- Needed: 1,500 a year, to turn up to 10 bar in a 63 mm bore into 3,117 N on a rod.
- Datum: the rear face of the rim; positions run forward.
- Rod: spigot 11.96 mm, 5.5 mm long, under a 15.96 mm shoulder that rests at 14.8 mm. An O-ring 12 x 1.5 seals the spigot. An M8 screw from the rear clamps the rod with 7.5 kN.
- At the bore: split guide ring 63 x 60 x 4 and double-acting seal 63 x 53 x 3.2.
- Ring magnet 57 x 47 x 4, held from the rear by a holder with a 46.74 mm hub that ends at 5.4 mm.
- Front buffer: ring 42 x 24 x 6 with a half-round inner bead 1.8 mm wide at its back. Its free face stands at 16.8 mm.
- End blows reach 9.2 kN on the buffer, and 6.1 kN from the rod onto the piston.
- Greased, -10 to +60 °C.

Most of this job is packing rings into little length. The magnet goes inside the skirt that carries the guide ring, which leaves a 1.4 mm wall between them; the seal groove follows directly ahead. The rim is 10.8 mm thick and 62.3 mm across, 0.35 mm clear of the bore all round, so only ring and seal touch it.

A 24 mm nose, 4 mm high, holds the buffer by a round groove at its foot and gives depth for the spigot. The spigot's seat is 5.8 mm deep, so the rod bears by its shoulder and not its end. Preload and blow, 13.6 kN on 75 mm², make 180 MPa there. That calls for 6061-T6, with 240 MPa yield.

The piston is turned from bar. Rim, nose, outer grooves and rod seat come from one chucking, which keeps them concentric; then it is parted off and bored for the magnet.

The part in CadQuery (millimetres):

```python
"""Piston."""

import cadquery as cq

BORE = 63
EDGE = 0.3  # edge break
LEAD = 0.5  # lead-in of seats and spigots
CLEARANCE_HOLE = {6: 6.6, 8: 9}
BUFFER_BORE = 24
BUFFER_T = 6
BUFFER_PROUD = 2  # the hardest rated blow takes 1.4 of it
BUFFER_BEAD_T = 1.8  # half round
POCKET_DEPTH = BUFFER_T - BUFFER_PROUD
UNDERCUT_W = BUFFER_BEAD_T + 0.2
MAGNET_D = 57
MAGNET_BORE = 47
MAGNET_T = 4
MAGNET_ROOM = MAGNET_T + 0.2  # the magnet is trapped, not squeezed
HUB_D = MAGNET_BORE - 0.2  # the hub carries the magnet and centres in the piston
HUB_DEPTH = 1.2  # its whole face bears on the piston, under both the screw and the buffer
PISTON_D = 62.3
PISTON_T = 10.8  # of the rim
PISTON_H = PISTON_T + POCKET_DEPTH  # over the nose
PISTON_LAND = 1
SKIRT_BORE = MAGNET_D + 0.2  # the magnet lies inside the skirt that carries the guide ring
BAND_GROOVE_D = 60  # guide ring 63 x 60 x 4
BAND_W = 4
BAND_GROOVE_W = BAND_W + 0.1
SEAL_GROOVE_D = 53  # piston seal 63 x 53 x 3.2
SEAL_W = 3.2
SEAL_GROOVE_W = SEAL_W + 0.3
SEAL_GROOVE_Z = 2 * PISTON_LAND + BAND_GROOVE_W
SPIGOT_D = 12
SPIGOT_LENGTH = 5.5
SPIGOT_SEAT_DEPTH = SPIGOT_LENGTH + 0.3  # the rod bears by its shoulder
SPIGOT_GROOVE_D = 14.4
SPIGOT_GROOVE_W = 2
SPIGOT_LAND = 2  # between the rod's shoulder and the O-ring
SPIGOT_GROOVE_Z = PISTON_H - SPIGOT_LAND - SPIGOT_GROOVE_W
ROD_THREAD = 8


def disc(diameter, z, width):
    """A disc that starts at z."""
    return cq.Workplane("XY", origin=(0, 0, z)).circle(diameter / 2).extrude(width)


def band(inner, outer, z, width):
    """A ring or groove that starts at z."""
    return cq.Workplane("XY", origin=(0, 0, z)).circle(outer / 2).circle(inner / 2).extrude(width)


def rims(part, *places):
    """The circular edges at the (diameter, z) places."""
    return part.edges("%CIRCLE").filter(
        lambda edge: any(abs(2 * edge.radius() - d) < 0.005 and abs(edge.Center().z - z) < 0.005 for d, z in places))


hole = CLEARANCE_HOLE[ROD_THREAD]
piston = (
    cq.Workplane("XZ")
    .moveTo(hole / 2, 0)
    .lineTo(PISTON_D / 2, 0)
    .lineTo(PISTON_D / 2, PISTON_T)
    .lineTo(BUFFER_BORE / 2, PISTON_T)
    # round groove at the foot of the nose, for the bead of the buffer
    .threePointArc(((BUFFER_BORE - UNDERCUT_W) / 2, PISTON_T + UNDERCUT_W / 2),
                   (BUFFER_BORE / 2, PISTON_T + UNDERCUT_W))
    .lineTo(BUFFER_BORE / 2, PISTON_H)
    .lineTo(hole / 2, PISTON_H)
    .close()
    .revolve(360, (0, 0, 0), (0, 1, 0))
    .cut(band(BAND_GROOVE_D, BORE, PISTON_LAND, BAND_GROOVE_W))
    .cut(band(SEAL_GROOVE_D, BORE, SEAL_GROOVE_Z, SEAL_GROOVE_W))
    # room for the magnet, and the seat of its holder
    .cut(disc(SKIRT_BORE, 0, MAGNET_ROOM))
    .cut(disc(HUB_D, MAGNET_ROOM, HUB_DEPTH))
    # seat of the rod, with its O-ring groove
    .cut(disc(SPIGOT_D, PISTON_H - SPIGOT_SEAT_DEPTH, SPIGOT_SEAT_DEPTH))
    .cut(disc(SPIGOT_GROOVE_D, SPIGOT_GROOVE_Z, SPIGOT_GROOVE_W))
)
piston = rims(piston, (BUFFER_BORE, PISTON_H)).chamfer(LEAD)
piston = rims(piston, (PISTON_D, 0), (PISTON_D, PISTON_T), (SKIRT_BORE, 0), (HUB_D, MAGNET_ROOM),
              (SPIGOT_D, PISTON_H)).chamfer(EDGE)

result = piston
```
